- Upper surface of the left wing's inner panel on a 25 kg unmanned aeroplane.
- Section: NACA four-digit form, chord 255 mm, 15 % thick, 2.5 % camber at 40 % of the chord, the same over the whole 447 mm of span.
- It meets the bottom skin at the nose, on the chord line, with a 0.15 mm bond.
- Underneath, bonded: a foam core with webs 4 mm wide and 16 mm apart, ribs at both ends, a servo tray with ribs every 15 mm, and a rear spar from 181.5 to 184.5 mm behind the leading edge.
- Inboard of the tray's ribs the core leaves room for the servo's plug, from 62 to 82 mm out from the root and from 119 mm behind the leading edge to the rear spar. Nothing holds the skin there.
- A flap hinged at 195 mm works behind it.
- Strain: about 0.5 % in a 3.8 g turn and 0.3 % more from hot sun. It must not buckle.
- Light grey, outdoors for years. 12 a year.

Buckling between the foam webs sets the thickness. A 0.9 mm sheet over a 16 mm gap buckles at 3.75 × (0.9/16)² = 1.2 % strain, against the 0.8 % asked. At 0.7 mm it would be 0.7 %, too little.

Over the room for the servo's plug the sheet can't do this unheld: there it is a wide strip, loaded across a 20 mm gap, and with hinged edges it buckles at 0.94 × (0.9/20)² = 0.2 %, a quarter of what is asked. I therefore ask the servo tray's designer to run its four ribs, each 2 mm thick, on 19.5 mm inboard, which ends them 0.5 mm from the core. There they reach from the skin down to the level of the tray's roof over the servo and no lower, so that the plug and its lead pass beneath. The gaps between them are 13 mm, good for 3.75 × (0.9/13)² = 1.8 %. The skin keeps its plain shape and is bonded to the longer ribs too; it must not go on over a tray with the short ones.

ASA stands sunlight and forms easily. The skin is an open arch with no undercut: at the nose it stands upright, and from there it only leans inward. It therefore leaves a plain vacuum-forming mould freely, and one mould is a fair cost at 12 a year.

The formed sheet is trimmed on the chord line at the nose, with half the bond gap taken off its edge, and at 188.5 mm at the back. That covers the rear spar, overhangs it by 4 mm and stops short of the hinge. There are no holes or windows, so after trimming it only needs paint.

CAD program (CadQuery, mm):

```python
"""Inner top skin left."""

from math import hypot, sqrt
import cadquery as cq

GLUE = 0.15
SEAM = GLUE / 2  # comes off each edge of a butt seam
CHORD, CAMBER, ROOT_THICK = 255, 0.025, 0.15
INNER_L = 447
SKIN = 0.9
EDGE = 1.2
FLAP_HINGE = (195, 4)
FAR = 3000
END = FLAP_HINGE[0] - 6.5  # the y at which its skins stop


def ordinate(u):
    """A point of a NACA four-digit section with a blunt trailing edge; u is the root of the share of the chord."""
    s = u * u
    half = 5 * ROOT_THICK * CHORD * (0.2969 * u - 0.126 * s - 0.3516 * s ** 2 + 0.2843 * s ** 3 - 0.1036 * s ** 4) + s * EDGE / 2
    mean = CAMBER * CHORD * (1 - ((s - 0.4) / (0.4 if s < 0.4 else 0.6)) ** 2)
    return s * CHORD, mean + half


def foil_side(inset=0, count=16):
    """Points of the upper surface from the nose to y = END."""
    points = []
    for k in range(count + 1):
        u = sqrt(END / CHORD) * (k / count) ** 1.25
        (y, z), (y2, z2) = ordinate(u), ordinate(u + 1e-6)
        run = hypot(y2 - y, z2 - z)
        points.append((y + (z2 - z) / run * inset, z - (y2 - y) / run * inset))
    return [(points[0][0], 0), *points[1:-1], (END, points[-1][1])]


outer, inner = foil_side(), foil_side(SKIN)
knots = list(range(len(outer)))

result = (
    cq.Workplane("YZ")
    .spline(outer, parameters=knots)
    .lineTo(*inner[-1])
    .spline(inner[::-1], parameters=knots)
    .close()
    .extrude(INNER_L)
    .cut(cq.Workplane("XY").box(2 * FAR, 2 * FAR, 2 * SEAM))
)
```
